Design the wheel that turns an indexing table at 30:1. It runs with a one-start, right-hand worm of hardened, polished steel: axial pitch 2.527 mm, 20° pressure angle, 8.7 mm outside and 5.2 at the root. The worm's axis crosses 16 mm from the wheel's, and its height is the datum. The wheel is bonded to a 17.48 mm spindle seat and stops against a shoulder 8 mm above the datum. A key 2 mm wide reaches 9.54 mm from the axis. The housing leaves a 34 mm bore, down to 7 mm below the datum. Peak torque is 0.3 N m, in grease, with an index every three seconds over two shifts. Lost motion must stay within ±0.3°. The shop hobs gears but can't hob a full throat. It will make 1,000 a year.

Sliding against hard steel calls for phosphor bronze. Without a full throat, I hob the wheel as a helical gear: 30 teeth, module 0.8, helix 6°, 26.45 mm over the tips. A plain helical wheel touches the worm only at a point, so a lap of the worm's form then sinks a throat 0.015 mm deep into the middle 1.6 mm of the face and spreads the contact into a line.

The peak puts 0.3 / 0.01207 = 25 N on the teeth. On one tooth 1.8 high, 1.5 thick at the pitch circle and 6 wide, that is at most about 20 MPa of bending, so wear decides the life, not strength. Backlash is 0.07 mm at the pitch circle, or ±0.17°.

A 22.5 mm boss reaches up to the shoulder and sets the teeth at the worm's height. It is smaller than the 22.85 mm root, so the hob runs out over it, and it leaves 1.5 mm over the keyway.

The part in FreeCAD (millimetres):

```python
"""Worm wheel. The middle of its teeth lies on z = 0."""

import math
import FreeCAD as App
import Part
from FreeCAD import Vector

LEAD_IN = 0.3  # chamfer on seats, spigots and shaft ends
MAIN_BEARING = (25, 37, 7, 28.8)  # 71805, angular contact; the pair comes ground to 100 N of preload when clamped back to back
BODY_H = 30
AXIS_Z = BODY_H / 2  # worm and motor
RING_H = 9.9
RING_NIP = 0.6  # its foot stays off the body, so that its screws clamp the outer rings of any matched pair to ISO 492
RING_Z = BODY_H + RING_NIP
RING_LIP_H = 1.5
UPPER_MAIN_Z = RING_Z + RING_H - RING_LIP_H - MAIN_BEARING[2]
LOWER_MAIN_Z = UPPER_MAIN_Z - MAIN_BEARING[2]
MODULE, WHEEL_TEETH, PRESSURE_ANGLE, BACKLASH, THROAT_DEPTH = 0.8, 30, 20, 0.04, 0.015
CENTRES, HELIX_ANGLE, WHEEL_SHIFT = 16, 6, 0.45
WORM_LEAD = round(math.pi * MODULE / math.cos(math.radians(HELIX_ANGLE)), 3)
WHEEL_PITCH_D = WHEEL_TEETH * WORM_LEAD / math.pi
WHEEL_MEAN_D = WHEEL_PITCH_D + 2 * WHEEL_SHIFT * MODULE
WHEEL_TIP_D, WHEEL_ROOT_D = WHEEL_MEAN_D + 2 * MODULE, WHEEL_MEAN_D - 2.5 * MODULE
WHEEL_LEAD = math.pi * WHEEL_PITCH_D / math.tan(math.radians(HELIX_ANGLE))
WHEEL_FACE, THROAT_BAND, WHEEL_BORE, WHEEL_BOSS_D = 6, 1.6, 17.5, 22.5  # band: the part of the face that holds the throat
COLLAR_H = 2
COLLAR_Z = LOWER_MAIN_Z - COLLAR_H
KEY_W = 2
KEY_IN_WHEEL = 1


def polar(radius, angle, z):
    return Vector(radius * math.cos(math.radians(angle)), radius * math.sin(math.radians(angle)), z)


def bore(shape, diameter, depth, z, lead_in=0):
    """A flat-bottomed bore, sunk into the shape from height z."""
    shape = shape.cut(Part.makeCylinder(diameter / 2, depth, Vector(0, 0, z - depth)))
    if lead_in:
        shape = shape.cut(Part.makeCone(diameter / 2, diameter / 2 + lead_in, lead_in, Vector(0, 0, z - lead_in)))
    return shape


def spline(points):
    curve = Part.BSplineCurve()
    curve.interpolate(points)
    return curve.toShape()


def wheel_flank(r, z, side):
    """The angle from a tooth's middle to a flank: the hobbed involute, less what the lap takes where it meets it."""
    pitch_r, helix = WHEEL_PITCH_D / 2, math.radians(HELIX_ANGLE)
    pressure = math.atan(math.tan(math.radians(PRESSURE_ANGLE)) / math.cos(helix))
    base_r, slope = pitch_r * math.cos(pressure), math.tan(pressure)
    roll = math.acos(base_r / r)
    worm_r = CENTRES - pitch_r - base_r * (math.tan(roll) - slope) * math.sin(pressure)
    gap = (math.hypot(worm_r, z) - worm_r) * slope + side * (WORM_LEAD * math.atan(z / worm_r) / math.tau - z * math.tan(helix))
    half_tooth = WORM_LEAD / 4 + WHEEL_SHIFT * MODULE * slope - BACKLASH / 2 - max(THROAT_DEPTH - gap, 0)
    return side * math.degrees(half_tooth / pitch_r + slope - pressure - math.tan(roll) + roll)


def wheel_section(z):
    """The teeth across the axis; at z = 0 one of them lies on +x."""
    root_r, tip_r, step = WHEEL_ROOT_D / 2, WHEEL_TIP_D / 2, 360 / WHEEL_TEETH
    radii = [root_r + (tip_r - root_r) * (k / 4) ** 1.5 for k in range(5)]
    edges = []
    for k in range(WHEEL_TEETH):
        middle = k * step + 360 * z / WHEEL_LEAD
        rising, falling = ([polar(r, middle + wheel_flank(r, z, side), z) for r in radii] for side in (-1, 1))
        next_root = polar(root_r, middle + step + wheel_flank(root_r, z, -1), z)
        edges += [
            spline(rising),
            Part.Arc(rising[-1], polar(tip_r, middle, z), falling[-1]).toShape(),
            spline(falling[::-1]),
            Part.Arc(falling[0], polar(root_r, middle + step / 2, z), next_root).toShape(),
        ]
    return Part.Wire(edges)


half, high = WHEEL_FACE / 2, COLLAR_Z - AXIS_Z
bottom, *throat, top = [wheel_section(z) for z in (-half, *(k * THROAT_BAND / 4 for k in range(-2, 3)), half)]

wheel = Part.makeLoft([bottom, throat[0]], True)
wheel = wheel.fuse(Part.makeLoft(throat, True, False, False, 8))
wheel = wheel.fuse(Part.makeLoft([throat[-1], top], True))
wheel = wheel.fuse(Part.makeCylinder(WHEEL_BOSS_D / 2, high)).removeSplitter()

wheel = bore(wheel, WHEEL_BORE, high + half, high, LEAD_IN)
wheel = wheel.cut(Part.makeBox(WHEEL_BORE / 2 + KEY_IN_WHEEL, KEY_W, high + half, Vector(0, -KEY_W / 2, -half)))

result = wheel
Part.show(result)
```
